This piece forms the port side of a model warship's bottom amidships. x is measured from the centre line, y aft from the stem, z up from the keel.
- Runs from y = 383 to 1,201 mm, and ends at z = 41.
- Thin skin laps its outside from z = 35 to 41. At z = 35 the half-breadth is 67.9 mm forward, 106 at y = 850 and 92.3 aft, on arcs of about 2,880 and 4,500 mm radius.
- A baseboard 48 mm wide and 6 mm thick runs under it along the centre line; a water channel 28 mm wide stays open above.
- Fifteen ribs, 6 mm thick and 58 mm apart from y = 386, have their feet at z = 12.
- Ballast 5 mm high must end at z = 20, under the hold's floor.
- A pump 42 mm across stands on the centre line at y = 1,053, its screen at z = 9.
- Two a year; bilge water inside.

The piece has to be hull shape, rib jig and drain at once, so I rout it from cedar, which is light and cuts easily from both sides.

Its inner edge stops 14 mm from the centre line and forms half the channel. A rebate 6 mm deep takes the baseboard. The hold is cut down to z = 15, which puts the top of the ballast at 20, and leaves a wall 15 mm thick at the skin's foot. That wall gives the skin its 6 mm landing.

Each rib gets a housing 3 mm deep and 6.2 mm wide, so the ribs stand at their pitch without a jig. The housings stop short of the hold's wall and leave it whole.

The sump is 46 mm long, which clears the pump by 2 mm at each end and fits between two ribs. Its floor at z = 9 leaves 3 mm of wood over the baseboard's rebate.

The model, in CadQuery:

```python
"""Port mid filler."""

from math import sqrt
import cadquery as cq

LENGTH = 1671
BEAM = 228
CREASE_Z = 92
ENTRY_R, WAIST_R = (2880, 3260), (4500, 5700)  # waterline radii at the skin's foot and at the crease
SILL_Z, FOOT_Z, FOOT_HALF = 41, 35, 107  # the windows end 26 under water and the skin laps 6 below them
BILGE_LEAN, FLAT_SHARE = 0.12, 0.7  # the bottom's section
SKIN = 0.8
CEMENT = 0.15
FRAME = SKIN + CEMENT
PLY = 6
SLOT_PLAY = 0.2
RIB_PITCH, RIB_COUNT, FIRST_RIB = 58, 26, 154
RIB_Y = {n: FIRST_RIB + (n - 1) * RIB_PITCH for n in range(1, RIB_COUNT + 1)}
KNUCKLE_Y = RIB_Y[5] - PLY / 2
MID_Y = RIB_Y[13]
RUN_Y = RIB_Y[19] + PLY / 2
BASE_HALF = 24
CHANNEL_HALF = 14
SHELF_Z = 15
DADO = 3
BASE_LAP = 24  # each end of the baseboard laps under a keel and two fillers
BILGE_WALL = 15
DADO_END = 8
PUMP_Y = 1053
SUMP, SUMP_Z = (70, 46), 9


def half_breadth(y, z, inset=FRAME):
    """The port side below the crease, from the knuckle to the run: two arcs that meet at MID_Y."""
    t = (z - FOOT_Z) / (CREASE_Z - FOOT_Z)
    half = FOOT_HALF + (BEAM / 2 - FOOT_HALF) * t
    low, high = ENTRY_R if y <= MID_Y else WAIST_R
    r = low + (high - low) * t
    return half - r + sqrt((r - inset) ** 2 - (y - MID_Y) ** 2)


def hold_half(y):
    return half_breadth(y, FOOT_Z, FRAME + BILGE_WALL)


def rounded_block(length, width, height, radius, y, z):
    """A block about the centre line, standing on z, with rounded upright edges."""
    return (
        cq.Workplane("XY", origin=(0, y, z))
        .rect(length, width)
        .extrude(height)
        .edges("|Z")
        .fillet(radius)
    )


def bottom_body(y0, y1, inner):
    """The port half of the bottom from x = inner outward: flat, turn of the bilge, and the landing of the skin."""
    count = max(round((y1 - y0) / 35), 4)
    top = FOOT_Z + 20
    sections = []
    for y in (y0 + (y1 - y0) * k / count for k in range(count + 1)):
        side = half_breadth(y, FOOT_Z)
        corner = side - BILGE_LEAN * FOOT_Z
        flat = PLY / 2 + FLAT_SHARE * (corner - PLY / 2)
        sections.append(
            cq.Workplane("XZ", origin=(0, y, 0))
            .bezier([(flat, 0), (corner, 0), (side, FOOT_Z)])
            .lineTo(half_breadth(y, top), top)
            .lineTo(inner, top)
            .lineTo(inner, 0)
            .close()
            .val()
        )
    return cq.Workplane(obj=cq.Solid.makeLoft(sections))


def make_mid_filler():
    filler = bottom_body(KNUCKLE_Y, RUN_Y, CHANNEL_HALF)
    above_sill = cq.Workplane("XY", origin=(0, MID_Y, SILL_Z)).rect(2 * BEAM, LENGTH).extrude(SILL_Z)
    filler = filler.cut(above_sill)

    # the hold
    fore, aft = KNUCKLE_Y - 5, RUN_Y + 5
    fore_mid, aft_mid = (fore + MID_Y) / 2, (MID_Y + aft) / 2
    hold = (
        cq.Workplane("XY", origin=(0, 0, SHELF_Z))
        .moveTo(0, fore)
        .lineTo(hold_half(fore), fore)
        .threePointArc((hold_half(fore_mid), fore_mid), (hold_half(MID_Y), MID_Y))
        .threePointArc((hold_half(aft_mid), aft_mid), (hold_half(aft), aft))
        .lineTo(0, aft)
        .close()
        .extrude(SILL_Z)
    )
    filler = filler.cut(hold)

    # a housing for each rib
    for y in (RIB_Y[n] for n in range(5, 20)):
        filler = filler.cut(
            rounded_block(2 * (hold_half(y) - DADO_END), PLY + SLOT_PLAY, DADO, 2.5, y, SHELF_Z - DADO)
        )

    # the pump's sump
    filler = filler.cut(rounded_block(*SUMP, SHELF_Z, 11, PUMP_Y, SUMP_Z))

    # the baseboard's rebate
    base = (
        cq.Workplane("XY", origin=(0, (KNUCKLE_Y + RUN_Y) / 2, 0))
        .rect(2 * BASE_HALF, RUN_Y - KNUCKLE_Y + 2 * BASE_LAP)
        .extrude(PLY, both=True)
    )
    return filler.cut(base)


result = make_mid_filler()
```
